Twenty a year of this spacer, please: it carries a robot's whole arm from the shoulder's reducer.

All distances run outward from the reducer's output face. The output's face is 64 across. It has a 24 recess 3 deep, six M6 threads 13 deep on a 40 circle, and a 5 mm pin standing 4 proud on that circle between two threads. A crossed roller bearing, 50 x 80 x 13, surrounds you from 0 to 13. Its rings part at a diameter of 65, and its inner ring has to be clamped. From there to 23 the fixed housing has a bore of 72. The arm's plate begins at 43; it is 20 thick, with a 24 hole through it and six 6.6 holes on a 40 circle.

With 20 kg held forward the arm tilts you with 188 N m. The drive's peak torque is 229 N m. A 6 mm cable passes through the middle.

The job is a stiff, round distance piece, so it is turned from 6061 and drilled. Its two faces are 43 apart.

One set of long M6 screws passes through arm plate and hub into the reducer, which clamps the whole stack at once. The tilt loads the worst screw with 4 × 188 / (6 × 0.040) = 3.1 kN, well below what an M6 of class 12.9 is tightened to.

The journal is 50.02, a light press. Behind it a shoulder of 57, 2 mm long, faces the bearing's inner ring only, and pins it against the reducer. Then the body grows to 64, which stiffens it and still leaves 4 mm to the housing's bore. Had it grown at once, it would have come within half a millimetre of the outer ring's edge.

The journal is 12.97 long, so that the shoulder grips before the hub's end lands. A bearing's ring is 13 wide or slightly less, and with a journal of 13 the end could meet the reducer first and leave the ring loose endways. Rings can vary by more than this 0.03, so each hub's end is faced round its pilot until the journal is 0.02 to 0.05 mm less than its own ring measures.

Each end has a 24 pilot, 2.5 high. The cable bore is 13, and a 5.1 hole clears the pin.

The part in CadQuery (millimetres):

```python
"""Roll hub. Its shoulder clamps the crossed roller bearing's inner ring against the reducer's output.
The output's face is z = 0, and the hub runs outward from it toward -z."""

import cadquery as cq

OUT_CIRCLE = 40
OUT_PILOT = 24
PILOT_H = 2.5
CABLE_BORE = 13
FIT = 0.04
M6_CLEAR = 6.6
DOWEL_HOLE = (5.1, 4.5)   # diameter, depth

SHOULDER_BEARING = (50, 80, 13)                           # crossed roller bearing: bore, outside, width
ROLL_HUB = 43
ROLL_SHOULDER = (57, 2)
RING_PROUD = 0.03   # how far the bearing's ring stands past the hub's end; face the end to suit the measured ring, for 0.02 to 0.05

journal, shoulder = SHOULDER_BEARING[0] / 2 + 0.01, -SHOULDER_BEARING[2]
r, step = ROLL_SHOULDER[0] / 2, shoulder - ROLL_SHOULDER[1]

spigot = (OUT_PILOT - FIT) / 2   # the pilot runs on down to the end that is set back round it

# A spacer between a reducer's output and a link, with a pilot at each end
profile = [
    (0, PILOT_H),
    (spigot - 0.5, PILOT_H),
    (spigot, PILOT_H - 0.5),
    (spigot, -RING_PROUD),
    (journal - 0.5, -RING_PROUD),
    (journal, -RING_PROUD - 0.5),
    (journal, shoulder),
    (r, shoulder),
    (r, step),
    (32, step),
    (32, -ROLL_HUB + 1),
    (31, -ROLL_HUB),
    (spigot, -ROLL_HUB),
    (spigot, -ROLL_HUB - PILOT_H + 0.5),
    (spigot - 0.5, -ROLL_HUB - PILOT_H),
    (0, -ROLL_HUB - PILOT_H),
]
hub = cq.Workplane("XZ").polyline(profile).close().revolve(360, (0, 0), (0, 1))

# Six M6 holes, dowel hole and cable bore
result = (
    hub
    .copyWorkplane(cq.Workplane("XY", origin=(0, 0, PILOT_H)))
    .polarArray(OUT_CIRCLE / 2, 0, 360, 6)
    .hole(M6_CLEAR)
    .copyWorkplane(cq.Workplane("XY"))
    .pushPoints([(0, OUT_CIRCLE / 2)])
    .hole(*DOWEL_HOLE)
    .copyWorkplane(cq.Workplane("XY", origin=(0, 0, PILOT_H)))
    .pushPoints([(0, 0)])
    .hole(CABLE_BORE)
)
```
